The moving tool plate of a guided air cylinder: three rods carry it, and the customer's tooling bolts to its front. Datum: the plate's centre, z along its length.

Behind it are two guide rods, 7.95 mm in diameter with 0.3 mm chamfers at their ends, at z ±20.5, with M5 threads in their ends that clamp with 3 kN, and a 6 mm piston rod at the centre with an M3 thread. The guide rods' bushes decide their exact pitch, so the plate must not force it.

The front is flat with nothing standing proud. It has four M4 threads on 48 × 14 mm, and a 3 H7 dowel hole and slot at z ±11.5.

Tooling loads it with 24 N sideways and 0.39 N m about the stroke. At the end stops, the tooling's inertia pulls or pushes against the centre with 1.1 kN. Stay inside the housing's 58 × 26 mm outline. Indoor use; 20,000 a year.

I choose S235 flat bar, sawn, faced on both sides and drilled, then nickel plated against rust. An M5 screw's 3 kN presses each guide rod's end on 18.7 mm², about 160 MPa. Steel holds that; a soft aluminium would creep and loosen.

The plate is 56 × 22 × 7 mm. If the stop load bends it between tool threads 48 mm apart, the middle section, less the screw's 6 mm counterbore, sees 13,200/131 = 101 MPa. The thickness also sinks all three heads by 3.7 mm: low-head M5 screws stand 3.5 mm high and the M3 cap screw 3 mm.

Each guide rod sits in a pilot 8.15 mm wide and 1 mm deep. That leaves 0.1 mm all round, so the rods settle to their bushes before the screws are tightened.

Nickel narrows holes, so the dowel hole and slot are cut 3.01 mm wide and 5 µm of plating brings them to size.

The model, in OpenSCAD:

```openscad
// Plate. Its length, the brief's z, lies along x here; the front face is at z = 0 and the back at z = -7.

$fn = 96;
eps = 0.01;

LEAD_IN = 0.3;
EDGE_BREAK = 0.2;
CLEARANCE_HOLE = [[3, 3.4], [5, 5.5]];
GUIDE_PITCH = 41;
MOUNT_PITCH = 23;
DOWEL_D = 3;
DOWEL_SLOT = 3.5;
DOWEL_SLOT_L = 3;
PLATE_W = 56;
PLATE_H = 22;
PLATE_T = 7;
TOOL_PATTERN = [48, 14];
TOOL_THREAD = 4;
NICKEL_UM = 5;
GUIDE_PILOT = 1;
GUIDE_PILOT_D = 8.15;  // loose, so that the bushes set the rods' pitch
GUIDE_BOLT = 5;
GUIDE_CBORE = 9;
CENTRE_CBORE = 6;
BOLT_SUNK = 3.7;
CENTRE_BOLT = 3;
GUIDE_ZS = [GUIDE_PITCH / 2, -GUIDE_PITCH / 2];
PLATE_DOWEL_D = DOWEL_D + 2 * NICKEL_UM / 1000;  // the nickel closes the plate's dowel holes to H7
GUIDE_SPOTS = [for (z = GUIDE_ZS) [z, 0]];
DOWEL_SPOTS = [[MOUNT_PITCH / 2, 0], [-MOUNT_PITCH / 2, 0]];
CORNERS = [[1, 1], [1, -1], [-1, -1], [-1, 1]];
TOOL_SPOTS = [for (c = CORNERS) [c.x * TOOL_PATTERN.x / 2, c.y * TOOL_PATTERN.y / 2]];

// A hole down from z = 0, with a flat floor
module hole(d, depth) {
    translate([0, 0, -depth])
        cylinder(h = depth + eps, d = d);
}

// The chamfer at the mouth of a hole
module mouth(d, edge = LEAD_IN) {
    translate([0, 0, -edge])
        cylinder(h = edge + eps, d1 = d, d2 = d + 2 * (edge + eps));
}

module chamfered_hole(d, depth, edge = LEAD_IN) {
    hole(d, depth);
    mouth(d, edge);
}

// Moves a cutter from the front face to the back
module on_back() {
    translate([0, 0, -PLATE_T])
        mirror([0, 0, 1])
            children();
}

// A through hole, chamfered on both faces
module through_hole(d, edge = LEAD_IN) {
    chamfered_hole(d, PLATE_T + eps, edge);
    on_back() mouth(d, edge);
}

// Hull of two copies of a cutter, spread along x
module stretch(length) {
    hull()
        for (x = [-length / 2, length / 2])
            translate([x, 0, 0])
                children();
}

// The slot of a pair of dowel holes, long toward the other hole.
module dowel_slot(width = DOWEL_D) {
    stretch(DOWEL_SLOT - DOWEL_D) hole(width, DOWEL_SLOT_L);
    stretch(DOWEL_SLOT - DOWEL_D) mouth(width, EDGE_BREAK);
}

// Copies of a hole at places on a face.
module pattern(spots) {
    for (spot = spots)
        translate(spot)
            children();
}

// The plate's block, with its front and back edges chamfered
module block() {
    translate([0, 0, -PLATE_T / 2])
        hull() {
            cube([PLATE_W, PLATE_H, PLATE_T - 2 * EDGE_BREAK], center = true);
            cube([PLATE_W - 2 * EDGE_BREAK, PLATE_H - 2 * EDGE_BREAK, PLATE_T], center = true);
        }
}

difference() {
    block();

    // Tool threads and dowel holes go through, chamfered on both faces
    pattern(TOOL_SPOTS) through_hole(TOOL_THREAD);
    pattern(DOWEL_SPOTS) through_hole(PLATE_DOWEL_D, EDGE_BREAK);
    pattern([DOWEL_SPOTS[0]]) dowel_slot(PLATE_DOWEL_D);

    // Sunk bolts, and pilots for the guide rods
    hole(lookup(CENTRE_BOLT, CLEARANCE_HOLE), PLATE_T + eps);
    chamfered_hole(CENTRE_CBORE, BOLT_SUNK);
    pattern(GUIDE_SPOTS) {
        hole(lookup(GUIDE_BOLT, CLEARANCE_HOLE), PLATE_T + eps);
        chamfered_hole(GUIDE_CBORE, BOLT_SUNK);
        on_back() chamfered_hole(GUIDE_PILOT_D, GUIDE_PILOT);
    }
}
```
